- Shaft that works both legs of a walking toy at 66 rpm. Needed: 100,000 a year.
- Datum: x along the shaft from the toy's middle, positive to the left.
- Two alike plastic eccentrics press on, at x -15.3 to -10.7 and 10.7 to 15.3. Bore 3.91 mm with a flat 1.355 mm from the axis; the throw is square to the flat. They sit back to back, must stand 180° apart and may not creep inward.
- Clutch hub, same keyed bore, pressed on from the left, x 1.1 to 3.8. It must not move further right.
- Output gear, loose, bore 4.12 mm, x 3.9 to 6.4. A spring pushes it to the right with up to 11 N.
- The spring rests on a clip DIN 6799-3.2, 0.6 mm thick, x 10.1 to 10.7.
- Torque: 120 N mm at most, when the clutch slips.
- Greased, indoors.

The bores ask for a 4 mm shaft, 0.09 mm tight in each keyed seat. I take C10C wire, cut off and pointed on a header, 30.6 mm long with 0.3 mm chamfers that lead into the bores.

Two milled flats, 3.4 mm across, key the pressed parts. Both face the same way. Since the eccentrics are mounted back to back with their throw square to the flat, this alone sets them 180° apart, and one set-up mills both.

The flats also place the parts. The right one ends at x = -10.7 and stops that eccentric; the left one begins at 1.1 and stops the hub. Between them the shaft stays round. The left eccentric comes up against the clip, whose groove is turned 3.2 mm in diameter and 0.65 wide.

The groove is the weakest section. Taken as a full round, it sees 120/(π × 3.2³/16) = 19 MPa in torsion; the flat takes only 0.2 mm off it, so the stress stays far below yield. Nickel plating keeps rust off.

CAD program (CadQuery, mm):

```python
"""Crankshaft, drawn along z, which is the brief's x, positive to the left. Both flats face +y. Their ends stop the right eccentric and the clutch hub; the clip stops the left eccentric."""

import cadquery as cq

CRANK_D = 4
CRANK_FLAT = 3.4
LEVER_X = (12.8, 15.3)

CLUTCH_X = (1.1, 3.0)
CLIP_X = 10.1
CLIP_T = 0.6
ECCENTRIC_X = CLIP_X + CLIP_T  # end of the journal
CLIP_GROOVE, ROD_POINT = (3.2, 0.65), 0.3  # for DIN 6799 3.2; the chamfer of every rod

CRANK_FLATS = (-LEVER_X[1], -ECCENTRIC_X), (CLUTCH_X[0], LEVER_X[1])

shaft = (
    cq.Workplane("XY")
    .circle(CRANK_D / 2)
    .extrude(LEVER_X[1], both=True)
    .faces("<Z or >Z")
    .edges()
    .chamfer(ROD_POINT)
)

groove = (
    cq.Workplane("XY", origin=(0, 0, ECCENTRIC_X - CLIP_GROOVE[1]))
    .circle(CRANK_D)
    .circle(CLIP_GROOVE[0] / 2)
    .extrude(CLIP_GROOVE[1])
)
shaft = shaft.cut(groove)

for z0, z1 in CRANK_FLATS:
    flat = cq.Workplane("XY", origin=(0, CRANK_FLAT - CRANK_D / 2, z0)).box(
        2 * CRANK_D, CRANK_D, z1 - z0, centered=(True, False, False)
    )
    shaft = shaft.cut(flat)

result = shaft
```
